This bracket carries a cart's forward camera, which is tilted by hand up to 30 degrees either way and must then stay put. The camera is 19 mm wide and high and 14 mm long, with a lens that stands out 5 mm more in front, an M2 thread in each side on the tilt axis and a lead at its back. From that axis and the camera's mid-plane, the plastic roof on which the bracket stands is 27 mm below, with pilot holes for two 2.9 mm screws: 32 mm ahead and 7.5 mm left, and 23 mm ahead and 1.5 mm left. The roof ends 5 mm to the right. A wall rises 17.5 mm to the left, and a plate's edge lies 19 mm behind and 16 mm below. It stands in rain and sun on rough ground; 150 a year.

I hold the camera between two cheeks, 19.4 mm apart, so that it turns with 0.2 mm to spare on each side. An M2 screw goes through each cheek on the tilt axis, over a soft washer whose friction holds the angle. The camera is so light that this is enough, and the angle needs no lock. The screws turn with the camera, so thread-locking compound holds them in its threads; otherwise tilting would work one of them loose.

The cheeks are octagons 40 mm across, just under 3 mm thick, with a rim raised 2 mm to stiffen them. Over the rims the bracket is 29 mm wide, which leaves 3 mm to the wall on the left. The top is closed in front and open behind. It ends level with the front of the lens, so it shades the lens only from a sun almost overhead, not from a low one.

Two stops stand 10.8 mm behind the axis, where the camera's rear corners arrive at 30 degrees. They leave 9.4 mm between them for the lead.

A 3 mm foot runs forward to both screws, in front of the cheeks, where a screwdriver reaches them from above. The right cheek stands beyond the roof's edge, on the bracket's own 3 mm floor. The shape is sintered in PA12 in one piece.

CAD program (FreeCAD, mm):

```python
"""Camera yoke. About the front camera's tilt axis."""

import math
import FreeCAD as App
import Part
from FreeCAD import Vector

M2_HOLE = 2.4
M3_HOLE = 3.4
RADIO_Z = 430
RADIO_L = 295
YOKE_Y, YOKE_R, YOKE_CHEEK, YOKE_RIM, YOKE_SCREWS = 17.5, 20, 3, (4, 2), [(-65, 10), (-56, 16)]
CAMERA = 19
FRONT_CAMERA = (-33, 752)
CAMERA_TILT = 30
CAMERA_L = 14
CAMERA_GAP = CAMERA + 0.4


def sin(degrees):
    return math.sin(math.radians(degrees))


def cos(degrees):
    return math.cos(math.radians(degrees))


def prism(points, half):
    """A closed XZ outline, extruded by half to each side of y = 0."""
    corners = [Vector(x, -half, z) for x, z in points]
    face = Part.Face(Part.makePolygon(corners + corners[:1]))
    return face.extrude(Vector(0, 2 * half, 0))


def octagon(r):
    """Corners of an octagon with its flats at r."""
    corner = r / cos(22.5)
    return [(corner * cos(22.5 + 45 * i), corner * sin(22.5 + 45 * i)) for i in range(8)]


TILT_STOP = CAMERA_L / 2 * cos(CAMERA_TILT) + CAMERA / 2 * sin(CAMERA_TILT) + 0.03

foot = RADIO_Z + RADIO_L - FRONT_CAMERA[1]
side = CAMERA / 2 + YOKE_CHEEK

yoke = prism(octagon(YOKE_R), side)
yoke = yoke.fuse(prism([(-19, foot), (3, foot), (15, -12), (-19, 5)], side)).removeSplitter()

# a raised rim round each cheek
rim = prism(octagon(YOKE_R), side + YOKE_RIM[1])
rim = rim.cut(prism(octagon(YOKE_R - YOKE_RIM[0]), side + YOKE_RIM[1] + 1))
yoke = yoke.fuse(rim).removeSplitter()

yoke = yoke.cut(prism([(-25, foot + 3), (25, foot + 3), (25, 25), (0, 25), (0, 16), (-25, 16)], CAMERA_GAP / 2))

# tilt stops
stops = [Part.makeBox(3, 5, 18, Vector(TILT_STOP, y, -9)) for y in (-CAMERA_GAP / 2, CAMERA_GAP / 2 - 5)]
tab = Part.makeBox(19, 17, 3, Vector(-19 - 19, -side, foot))
yoke = yoke.multiFuse(stops + [tab]).removeSplitter()

for x, y in YOKE_SCREWS:
    yoke = yoke.cut(Part.makeCylinder(M3_HOLE / 2, 6, Vector(x - FRONT_CAMERA[0], y - YOKE_Y, foot - 1)))
yoke = yoke.cut(Part.makeCylinder(M2_HOLE / 2, 2 * YOKE_R, Vector(0, -YOKE_R, 0), Vector(0, 1, 0)))

result = yoke.removeSplitter()
Part.show(result)
```
